- Upright side of a lidar mast on a survey float. Two per mast, ten a year.
- Carries a lidar on its outer face: 103.3 across, 71.7 deep, 0.83 kg. It is held by one 1/4 in bolt between two 4 mm dowels, 88.9 apart on a vertical line.
- Datum: middle of the mast on its underside; x aft, z up. The lidar's axis is at x 0, z 71.
- Top plate: 96 long, 5 thick, upper face at z 125, between the sides.
- Floor: 5 thick, between the sides. Its underside is level from x 48 to -30, then rises forward at 16° to x -92.
- Web: 2.5 thick, welded across the mast between the sides, from floor to top plate, at x 20 to 22.5. Splash forward of it can't run off aft, and the spanner must come from forward.
- The bolt is tightened from inside the mast.
- Weight up here costs the float stability. Splash must drain.

The lidar needs a flat seat that stays put, with as little metal as possible high above the water.

- **Plate.** 5 mm 5052-H32, laser-cut. It grips half of each 10 mm dowel. The 3.97 mm dowel holes are reamed once the mast is welded, so heat can't move them.
- **Waist.** The dowels lie above and below the bolt, so little width is needed beside it. The plate narrows from 96 to 56 mm there, which saves weight and opens the mast for a spanner. The lidar's moment is 0.83 × 9.81 × 0.036 = 0.29 N m. Across the 6.6 mm bolt hole that is 1.4 MPa.
- **Ends.** It widens again at the top to the full 96 mm of the top plate, and at the foot to the floor's length.
- **Drain.** A 5 mm hole lies just above the floor.
- **One shape.** The outline is the same on both sides of the mast, so a second seat comes free.

CAD program (CadQuery, mm):

```python
"""Mast side. x and z are the mast's; y = 0 is the plate's own middle, which stands 58.5 to port or starboard of the mast's."""

import math
import cadquery as cq


def tan(degrees):
    return math.tan(math.radians(degrees))


PLATE = 5
CLEAR = {3: 3.4, 4: 4.5, 5: 5.5, 6: 6.6}
MAST_L = 96
MAST_Z = 245
MAST_H = 125
SIDE_LIDAR_Z = 316
MAST_WAIST = 28
MAST_KNEE = -30
MAST_TOE = -92
TOE_ANGLE = 16
MAST_DRAIN = (-6, 9)
LIDAR_DOWELS = 88.9
DOWEL_SEAT = 3.97


def panel(points, t):
    """A plate that stands fore and aft, about y = 0; a point's third number rounds that corner."""
    flat = (
        cq.Workplane("XZ", origin=(0, t / 2, 0))
        .polyline([p[:2] for p in points])
        .close()
        .extrude(t)
    )
    for p in points:
        if len(p) > 2:
            flat = flat.edges(cq.selectors.NearestToPointSelector((p[0], 0, p[1]))).fillet(p[2])
    return flat


half, toe_z = MAST_L / 2, (MAST_KNEE - MAST_TOE) * tan(TOE_ANGLE)
neck = [(half, MAST_H), (half, MAST_H - 9), (MAST_WAIST, MAST_H - 34, 20)]
side = panel([(MAST_KNEE, 0, 10), (half, 0), (half, 26, 10), (MAST_WAIST, 60, 20), *neck[::-1], *[(-p[0], *p[1:]) for p in neck],
              (-MAST_WAIST, 64, 20), (MAST_TOE, toe_z + 10, 2), (MAST_TOE, toe_z)], PLATE)

# Holes for a lidar whose lead points along +x, and the drain
lidar_z = SIDE_LIDAR_Z - MAST_Z
holes = (
    cq.Workplane("XZ", origin=(0, PLATE / 2, 0))
    .pushPoints([(0, lidar_z)])
    .circle(CLEAR[6] / 2)
    .pushPoints([(0, lidar_z - LIDAR_DOWELS / 2), (0, lidar_z + LIDAR_DOWELS / 2)])
    .circle(DOWEL_SEAT / 2)
    .pushPoints([MAST_DRAIN])
    .circle(2.5)
    .extrude(PLATE)
)

result = side.cut(holes)
```
